- Goods compartment of a hotel delivery robot, open to the front, where a revolving door closes it.
- Datum: top of the support plate on the door's axis; x right, y to the rear, mm.
- Holds 10 kg and a 230 cube on a loose 2 mm mat. Keeps in half a litre of spilt drink on a level floor. Wiped daily.
- Plate: 4 mm aluminium, 4.5 holes at (±84, −28) and (±84, 84), 3.5 × 13 tapping screws from below. Five screw heads, 7.6 wide and 2.2 high, stand on its top at (0, 0), (40, −134), (−125, 62), (118, −56) and (56, 100).
- Door: inside radius 195, narrowing slightly upward, rounded by 49 at its top, which closes at z 285. Its leading edge carries a rubber sensing edge, which stands 0.8 proud on the inside. The door turns past this part and must not touch.
- Frame masts start at y 138 behind and x 160 on the right.
- A 14 mm sensor looks across from the right wall at y −100, z 44.
- A flat roof sheet is added on top.
- 3,000 a year.

A smooth tub without joints is easiest to wipe and holds a spill, so I mould it in one piece in white ABS with 3 mm walls. The side walls lean out by 1 degree to release the core.

It is 262 mm wide inside at the floor. Its front edges follow the door at 3 mm distance, 2.2 at the rubber edge, which uses the round body's depth. A 12 mm lip closes the front of the floor. The floor is about 7.5 dm², so it holds 0.9 litre, or over 0.7 with the mat in.

Ribs 9 mm deep, 56 mm apart, stand on the plate all over and clear its screw heads by over 1 mm, so the 10 kg goes straight down and the floor spans only small cells. They are 1.6 mm thick at the tip and, with 1 degree of draft on each side, 1.9 at the root. That is nearly two thirds of the wall, so faint sink marks may show inside; the mat covers them.

The four screw bosses are blind and leave 2 mm of floor above them, so a spill cannot leak through. The sensor's hole is well above the lip.

The model, in FreeCAD:

```python
"""Bin. Here z counts from the ground under the robot; the top of the support plate is at z 621."""

import math
import FreeCAD as App
import Part
from FreeCAD import Vector

WALL = 3
ROOT_FILLET = WALL / 2
RIB_FILLET = WALL / 4
SONAR_D = 14
DOOR_R, DOOR_Z0, DOOR_Z1, DOOR_ROLL, DOOR_DRAFT = 198, 604, 909, 52, 0.6
DOOR_GAP = 3
BIN_W, BIN_BACK, BIN_CORNER, BIN_Z0, BIN_Z1, BIN_RIB, BIN_RIB_T, BIN_RIB_PITCH = 268, 120, 40, 630, 900, 9, 1.6, 56
BIN_LIP, BIN_BOSSES = 12, [(84, -28), (84, 84)]  # the lip and an unpierced floor keep 0.7 litre of a spill
GUARD_Y, GUARD_Z = -100, 665  # a sensor in the right wall tells when the goods are out; hands are guarded by the door's sensing edge


def tan(angle):
    return math.tan(math.radians(angle))


def both(points):
    """The points and their mirror images across the middle plane."""
    return [(side * x, y) for x, y in points for side in (1, -1)]


GUARD_SEAT = Vector(BIN_W / 2 - WALL + (GUARD_Z - BIN_Z0 - WALL) * tan(1), GUARD_Y, GUARD_Z)
GUARD_DIR = Vector(-1, 0, tan(1)).normalize()


def line(a, b):
    return Part.LineSegment(a, b).toShape()


def arc(a, b, c):
    return Part.Arc(a, b, c).toShape()


def rounded_rectangle(x0, y0, x1, y1, r, z):
    """A level wire at height z with corners of radius r."""
    k = r * (1 - math.sqrt(0.5))
    return Part.Wire([
        line(Vector(x0 + r, y0, z), Vector(x1 - r, y0, z)),
        arc(Vector(x1 - r, y0, z), Vector(x1 - k, y0 + k, z), Vector(x1, y0 + r, z)),
        line(Vector(x1, y0 + r, z), Vector(x1, y1 - r, z)),
        arc(Vector(x1, y1 - r, z), Vector(x1 - k, y1 - k, z), Vector(x1 - r, y1, z)),
        line(Vector(x1 - r, y1, z), Vector(x0 + r, y1, z)),
        arc(Vector(x0 + r, y1, z), Vector(x0 + k, y1 - k, z), Vector(x0, y1 - r, z)),
        line(Vector(x0, y1 - r, z), Vector(x0, y0 + r, z)),
        arc(Vector(x0, y0 + r, z), Vector(x0 + k, y0 + k, z), Vector(x0 + r, y0, z)),
    ])


def tapered(x0, y0, x1, y1, r, z, height, taper):
    """A rounded block whose walls lean inwards by the taper angle."""
    d = height * tan(taper)
    low = rounded_rectangle(x0, y0, x1, y1, r, z)
    high = rounded_rectangle(x0 + d, y0 + d, x1 - d, y1 - d, r - d, z + height)
    return Part.makeLoft([low, high], True, True)


def edges_at(shape, z):
    return [e for e in shape.Edges if abs(e.CenterOfMass.z - z) < 0.01]


def door_body(inset=0):
    """The door's outer face as a solid of revolution."""
    r = DOOR_R - inset
    z1 = DOOR_Z1 - inset
    roll = DOOR_ROLL - inset
    cz = z1 - roll
    cy = r - (cz - DOOR_Z0) * tan(DOOR_DRAFT) - roll / math.cos(math.radians(DOOR_DRAFT))

    def on_roll(angle):
        a = math.radians(angle)
        return Vector(0, cy + roll * math.cos(a), cz + roll * math.sin(a))

    start, middle, end = on_roll(DOOR_DRAFT), on_roll((DOOR_DRAFT + 90) / 2), on_roll(90)
    half = Part.Wire([
        line(Vector(0, 0, DOOR_Z0), Vector(0, r, DOOR_Z0)),
        line(Vector(0, r, DOOR_Z0), start),
        arc(start, middle, end),
        line(end, Vector(0, 0, z1)),
        line(Vector(0, 0, z1), Vector(0, 0, DOOR_Z0)),
    ])
    return Part.Face(half).revolve(Vector(0, 0, 0), Vector(0, 0, 1), 360)


def lathed(*outline):
    """A solid of revolution about z through (r, z) corners."""
    points = [Vector(r, 0, z) for r, z in outline]
    return Part.Face(Part.makePolygon(points + points[:1])).revolve(Vector(0, 0, 0), Vector(0, 0, 1), 360)


def bin_body(inset=0):
    """The bin as a tub that runs on past the door."""
    x, z = BIN_W / 2 - inset, BIN_Z0 + inset
    tub = tapered(-x, BIN_BACK - 400 + inset, x, BIN_BACK - inset, BIN_CORNER - inset, z, BIN_Z1 - BIN_Z0, -1)
    return tub.makeFillet(8 - inset, edges_at(tub, z))


def bin_floor(inset, z):
    """The floor's outline at height z, with the door's curve in front."""
    x, y, c = BIN_W / 2 - inset, BIN_BACK - inset, BIN_CORNER - inset
    r = DOOR_R - inset - 2
    front = -math.sqrt(r ** 2 - x ** 2)
    k = c * (1 - math.sqrt(0.5))
    return Part.Wire([
        line(Vector(x, front, z), Vector(x, y - c, z)),
        arc(Vector(x, y - c, z), Vector(x - k, y - k, z), Vector(x - c, y, z)),
        line(Vector(x - c, y, z), Vector(c - x, y, z)),
        arc(Vector(c - x, y, z), Vector(k - x, y - k, z), Vector(-x, y - c, z)),
        line(Vector(-x, y - c, z), Vector(-x, front, z)),
        arc(Vector(-x, front, z), Vector(0, -r, z), Vector(x, front, z)),
    ])


drilled = True

# the room between four ribs
half_cell = (BIN_RIB_PITCH - BIN_RIB_T) / 2
cell = tapered(-half_cell, -half_cell, half_cell, half_cell, ROOT_FILLET, BIN_Z0 - BIN_RIB, BIN_RIB, 1)
cell = cell.makeFillet(RIB_FILLET, edges_at(cell, BIN_Z0))

rib_depth = BIN_RIB + WALL / 2
ribs = Part.makeLoft([
    bin_floor(9.5, BIN_Z0 + WALL / 2),
    bin_floor(9.5 + rib_depth * tan(20), BIN_Z0 - BIN_RIB),
], True, False)
ribs = ribs.cut([
    cell.translated(Vector((i - 2) * BIN_RIB_PITCH, (j - 3) * BIN_RIB_PITCH, 0))
    for i in range(5) for j in range(7)
])

inside, top = DOOR_R - 2 * WALL - DOOR_GAP, BIN_Z0 + WALL + BIN_LIP
lip = lathed((inside, BIN_Z0), (DOOR_R, BIN_Z0), (DOOR_R, top), (inside + 0.4, top))

room = bin_body(WALL).cut(lip).removeSplitter()
lip_root = Part.Vertex(0, -inside, BIN_Z0 + WALL)
room = room.makeFillet(ROOT_FILLET, [min(room.Edges, key=lambda e: e.distToShape(lip_root)[0])])

liner = bin_body().cut(room).common(door_body(WALL + DOOR_GAP))
liner = liner.fuse(ribs).removeSplitter()
bosses = [Vector(x, y, BIN_Z0 - BIN_RIB) for x, y in both(BIN_BOSSES)]
liner = liner.fuse([Part.makeCone(3.5, 3.7, BIN_RIB, p) for p in bosses]).removeSplitter()
liner = liner.cut([Part.makeCone(1.45, 1.35, BIN_RIB + 1, p) for p in bosses])
if drilled:
    liner = liner.cut(Part.makeCylinder(SONAR_D / 2 + 0.1, 10, GUARD_SEAT - GUARD_DIR * 5, GUARD_DIR))

result = liner.removeSplitter()
Part.show(result)
```
